In a rack-carrying robot, a hollow lift screw turns inside a fixed nut. This part joins the screw's top to a ring gear that hangs round the nut, and passes the rack's load from the disc above into the screw. Heights are from the screw's top face.

- Screw: pilot 251.8 mm across, 5 high; twelve M10 on a 270 circle, the first at 0°; an 8 mm dowel at 15° and an 8 mm diamond pin at 195°.
- Disc: seat at +14, with the same pilot, screws and pins.
- Ring gear: face at −84; eight M8 on a 396 circle, the first at 0°; an 8 mm dowel at 22.5° and an 8 mm diamond pin at 202.5°.
- Fixed nut inside: 346 across. The ring on its top is 370 across, 1.65 below the datum, and is the lower stop.
- A pinion's teeth reach in to radius 213.
- A 5 mm grease way passes at 75° on the 270 circle.
- Loads: 600 N m from the gear; 12.75 kN down with 3.2 kN m of tipping.
- 1,000 a year.

The part is a deep cup with a thick web, and a thousand a year fill a metal mould. So it is a gravity die casting in A356, parted at its rim, with 2° of draft and milled seats.

The web is 14 mm thick between screw and disc, and its 252 mm bore takes both pilots, 5 mm from each side. The bore of the cup is 376 mm at its narrowest, which passes the 370 mm ring with 3 mm all round. Under the web, a milled pad reaches out to radius 178 and lands on that ring.

The wall is 14.5 mm thick, more than the torque asks: 600 N m is only 3 kN at the gear's screws. It has to feed the flange as that freezes. The flange is 24 mm high, which holds 16 mm of M8 thread and the drill's run-out. At the rim it reaches radius 209, 4 mm inside the pinion's teeth.

The part in FreeCAD (millimetres):

```python
"""Gear drum. It stands rim down, and the screw's top face, from which the brief measures heights, is at z = 254."""

import math
import FreeCAD as App
import Part
from FreeCAD import Vector

HUB_Z = 268
SCREW_Z = (92, 254)
SCREW_PILOT = (252, 5)
SCREW_PCD = 270
GREASE_ANGLE = 75
GREASE_WAY = (5, 3)
GEAR_TOP = 170
GEAR_PCD = 396
GEAR_SCREWS = 8
GEAR_THREAD = 16
DRUM_BORE, DRUM_WALL, DRUM_FLANGE = 376, 14, (416, 24)  # the wall is thick enough to feed the flange as it freezes
SEAT_CHAMFER = 0.8


def polar(r, angle):
    return r * math.cos(math.radians(angle)), r * math.sin(math.radians(angle))


def bolt_circle(count, d, first=0):
    return [polar(d / 2, first + 360 * k / count) for k in range(count)]


def section(points, radii):
    """A face through (radius, z) points, with the corners that `radii` names by number rounded."""
    points = [Vector(x, 0, z) for x, z in points]
    corners = []
    for k, corner in enumerate(points):
        start = middle = end = corner
        if k in radii:
            u = (points[k - 1] - corner).normalize()
            v = (points[(k + 1) % len(points)] - corner).normalize()
            half = u.getAngle(v) / 2
            reach = radii[k] / math.tan(half)
            start, end = corner + u * reach, corner + v * reach
            middle = corner + (u + v).normalize() * (radii[k] / math.sin(half) - radii[k])
        corners.append((start, middle, end))
    edges = []
    for k, (start, middle, end) in enumerate(corners):
        edges.append(Part.LineSegment(corners[k - 1][2], start).toShape())
        if k in radii:
            edges.append(Part.Arc(start, middle, end).toShape())
    return Part.Face(Part.Wire(edges))


def holes(points, d, z0, z1):
    return [Part.makeCylinder(d / 2, z1 - z0, Vector(x, y, z0)) for x, y in points]


def tapped(points, size, mouth, end):
    """Blind threads from mouth to end; the core hole goes three pitches further."""
    floor = end + 3 * PITCH[size]
    return holes(points, size, mouth, end) + holes(points, TAP_DRILL[size], mouth, floor)


PITCH = {3: 0.5, 4: 0.7, 5: 0.8, 6: 1.0, 8: 1.25, 10: 1.5, 12: 1.75}
TAP_DRILL = {3: 2.5, 4: 3.3, 5: 4.2, 6: 5.0, 8: 6.8, 10: 8.5, 12: 10.2}
CLEAR = {3: 3.4, 4: 4.5, 5: 5.5, 6: 6.6, 8: 9, 10: 11, 12: 13.5}
DOWEL_DEEP = 12


def turned(profile, radii):
    """A piece of one (radius, z) outline."""
    return section(profile, radii).revolve(Vector(0, 0, 0), Vector(0, 0, 1), 360)


HUB_SCREWS, HUB_DOWELS = bolt_circle(12, SCREW_PCD), bolt_circle(2, SCREW_PCD, 15)
GREASE_AT = polar(SCREW_PCD / 2, GREASE_ANGLE)
GEAR_HOLES, GEAR_DOWELS = bolt_circle(GEAR_SCREWS, GEAR_PCD), bolt_circle(2, GEAR_PCD, 180 / GEAR_SCREWS)
DRUM_Z = (GEAR_TOP, SCREW_Z[1], HUB_Z)  # rim, underside of the web, top
DRUM_PAD_R = DRUM_BORE / 2 - 10


def drum_casting():
    """A gravity die casting, parted at its rim, with the edges of its bore chamfered."""
    (z0, z1, z2), r, lean = DRUM_Z, DRUM_BORE / 2, math.tan(math.radians(2))
    bore, flange, skirt = SCREW_PILOT[0] / 2, z0 + DRUM_FLANGE[1], DRUM_FLANGE[0] / 2
    points = [
        (r + (z1 - z0) * lean, z0),
        (skirt + (flange - z0) * lean, z0),
        (skirt, flange),
        (r + DRUM_WALL + (z2 - flange) * lean, flange),
        (r + DRUM_WALL, z2),
        (bore + SEAT_CHAMFER, z2),
        (bore, z2 - SEAT_CHAMFER),
        (bore, z1 + SEAT_CHAMFER),
        (bore + SEAT_CHAMFER, z1),
        (DRUM_PAD_R, z1),
        (DRUM_PAD_R + 2, z1 + 2),
        (r - 2 * lean, z1 + 2),
    ]
    return turned(points, {3: 3, 11: 3})


z0, z1, z2 = DRUM_Z
drum = drum_casting()
drum = drum.cut(
    holes([GREASE_AT], GREASE_WAY[0], z1, z2)
    + holes(HUB_SCREWS, CLEAR[10], z1, z2)
    + holes(HUB_DOWELS, 8, z1, z2)
    + tapped(GEAR_HOLES, 8, z0, z0 + GEAR_THREAD)
    + holes(GEAR_DOWELS, 8, z0, z0 + DOWEL_DEEP)
)

result = drum
Part.show(result)
```
